- Ties three live cable lugs together from below, so that they hold each other in a short circuit.
- The lugs' undersides are level, each with two M6 threads 14 mm deep. Datum is the leftmost thread, y toward the duct. Left lug: (0, 0), (29, 0). Middle: (129.35, -54), (158.35, -54). Right: (207.35, 0), (236.35, 0).
- Nearest live edges: middle lug's block ends at x = 166.35, y = -48; the right phase begins at x = 193.
- 600 V between lugs: at least 50.8 mm over any surface.
- Fault: up to 3 kN sideways on a lug; the three forces add up to nothing.
- The box's steel floor lies 68 mm below the lugs. Stay at least 40 mm from it, fasteners included.
- Warm, dry air. 1,000 a year.

The piece must be strong and insulating at once, so it is G10 glass-epoxy sheet, 12 mm thick, drilled and cut out dry on the router.

Its outline is a T: a crossbar 30 mm wide under the outer lugs and a leg 53 mm wide to the middle one. A full rectangle would shorten the surface path between the middle and right lugs. Round the inner corner, that path is over 55 mm.

The middle lug's 3 kN acts 57 mm from the crossbar's centreline: 171 N m. Even if one arm took all of it, 171,000 / (12 x 30² / 6) is 95 MPa, well within G10's strength.

The holes are 6.6 mm for M6 and lie at least 12 mm from the edges. Screws 25 mm long leave 11.5 mm in the thread. With washers and heads, the brace stays 50 mm above the floor.

CAD program (OpenSCAD, mm):

```openscad
// Lug brace. Ties the three lugs together, clear of the box. The forces of a fault, up to 3 kN a lug, add up to nothing and cancel in it.
// The brief's datum, the leftmost thread, lies at x = -128.175, y = -168 here. The underside is z = 0, and the lugs rest on z = 12.

$fn = 96;
eps = 0.01;

CLEAR_M6 = 6.6;
BAR_T = 6.35;
BAR_PITCH = 20;
WAYS = [for (k = [0:3]) (k - 1.5) * BAR_PITCH];  // the fourth way, for a neutral, stays empty
PHASES = [for (k = [0:2]) WAYS[k]];
FAN_SPREAD = 78;
OUTER_END = -206;
MIDDLE_MOUTH = -260;
BRACE_T = 12;  // a laminate tie under the lugs
BRACE_W = 30;
BRACE_EDGE = 12;
BRACE_R = 6;
BRACE_SCREW_XS = [8, 37];  // from a lug's seat
BRACE_SCREW_Y = 38;        // from a lug's mouth

// x, mouth, side
LUGS = [
    [PHASES[1] - FAN_SPREAD, OUTER_END, -1],
    [PHASES[1], MIDDLE_MOUTH, 1],
    [PHASES[1] + FAN_SPREAD, OUTER_END, 1]
];
BRACE_SCREWS = [
    for (lug = LUGS, u = BRACE_SCREW_XS)
        [lug[0] + lug[2] * (BAR_T / 2 + u), lug[1] + BRACE_SCREW_Y]
];

// Holes along z, through a plate that stands on z = 0
module drill(spots, diameter, depth) {
    for (spot = spots)
        translate([spot[0], spot[1], -eps])
            cylinder(d = diameter, h = depth + 2 * eps);
}

module brace_outline() {
    left = BRACE_SCREWS[1][0];  // the left lug's screws run outwards
    row = BRACE_SCREWS[1][1];
    first = BRACE_SCREWS[2][0];
    front = BRACE_SCREWS[2][1];
    last = BRACE_SCREWS[3][0];
    right = BRACE_SCREWS[5][0];

    // rounds the outer and the inner corners
    offset(r = -BRACE_R) offset(r = 2 * BRACE_R) offset(delta = -BRACE_R)
        union() {
            translate([left - BRACE_EDGE, row - BRACE_EDGE])
                square([right - left + 2 * BRACE_EDGE, BRACE_W]);
            // runs on into the bar above
            translate([first - BRACE_EDGE, front - BRACE_EDGE])
                square([last - first + 2 * BRACE_EDGE, row - front + BRACE_EDGE]);
        }
}

module brace() {
    difference() {
        linear_extrude(BRACE_T) brace_outline();
        drill(BRACE_SCREWS, CLEAR_M6, BRACE_T);
    }
}

brace();
```
